Where a detachable wing joins its aircraft, a tongue lies on the rear of the spar's web for its first 600 mm. The web is 1.2 mm of 7075 aluminium, too thin there, and needs backing on its front. Datum: the web's root end, on the spar's axis.

1. The flat of the web runs from +57.5 to -50.6 mm at the root, and from +53.5 to -47.9 mm at 630 mm. Flange bends begin beyond.
2. Eight M8 bolts pass through: at 30 and 65 mm, each at ±16; and at 470, 505, 540 and 575 mm, on the axis.
3. The tongue brings in 7.5 kN·m of bending. If the glue fails, the two bolt groups carry it as a couple.
4. A rib is glued to the front face.
5. The same piece should serve either wing. 40 a year.

The bolt groups lie 475 mm apart, so the couple is 7.5/0.475 = 15.8 kN, and the web between them carries it as shear. Alone, 1.2 mm of web about 103 mm deep would see some 130 MPa and buckle near 47. A second 1.2 mm sheet bonded to it halves the stress to about 65 MPa and lifts buckling to about 190, since that grows with thickness squared.

The bolts gain too: 3.95 kN on 8 x 2.4 mm is about 205 MPa of bearing.

I use the web's own alloy, 7075-T6, as a flat plate cut by water jet, since a laser's heat leaves fine cracks along the edges of 7075. It is 629 mm long and tapers with the spar from 103 to 96 mm, which keeps its edges 2.5 mm clear of the bends. Corners have a 6 mm radius and the bolt holes are 8.2 mm. Being flat, it turns over for the other wing.

The part in CadQuery (millimetres):

```python
"""Spar doubler."""

import cadquery as cq

SPAR_LENGTH = 3366
SPAR_T = 1.2
SPAR_EDGES = {1: (63.7, 42.2, 0), -1: (56.85, 42.4, 2)}  # upper and lower flange: from the axis at root and tip, and how far it is opened to lie on the skin
SPAR_CAP = (25, 3)
DOUBLER = (630, 1.2)
TONGUE_BOLTS = [(30, -16), (30, 16), (65, -16), (65, 16), (470, 0), (505, 0), (540, 0), (575, 0)]


def between(ends, share):
    return ends[0] + (ends[1] - ends[0]) * share


def spar_edge(side, s):
    """Z of the spar's upper (1) or lower (-1) face at its web, s from its root."""
    return side * between(SPAR_EDGES[side], s / SPAR_LENGTH)


def make_spar_doubler():
    """Lies on the front of the web, between the carbon strips inside the spar's flanges (SPAR_CAP: their width and thickness, two in each flange)."""
    length, thickness = DOUBLER
    edge = lambda s, side: (s, spar_edge(side, s) - side * (SPAR_T + 2 * SPAR_CAP[1] + 1.5), 6)
    return side_plate([edge(1, -1), edge(length, -1), edge(length, 1), edge(1, 1)], [(x, z, 8.2) for x, z in TONGUE_BOLTS], thickness)


def side_plate(corners, holes, thickness):
    """A plate in the XZ plane with rounded corners (x, z, radius) and round holes (x, z, diameter)."""
    plate = cq.Workplane("XZ").polyline([c[:2] for c in corners]).close().extrude(thickness / 2, both=True)
    for x, z, r in corners:
        plate = plate.edges("|Y").edges(cq.selectors.NearestToPointSelector((x, 0, z))).fillet(r)
    for x, z, d in holes:
        plate = plate.cut(cq.Workplane("XZ").center(x, z).circle(d / 2).extrude(thickness, both=True))
    return plate


result = make_spar_doubler()
```
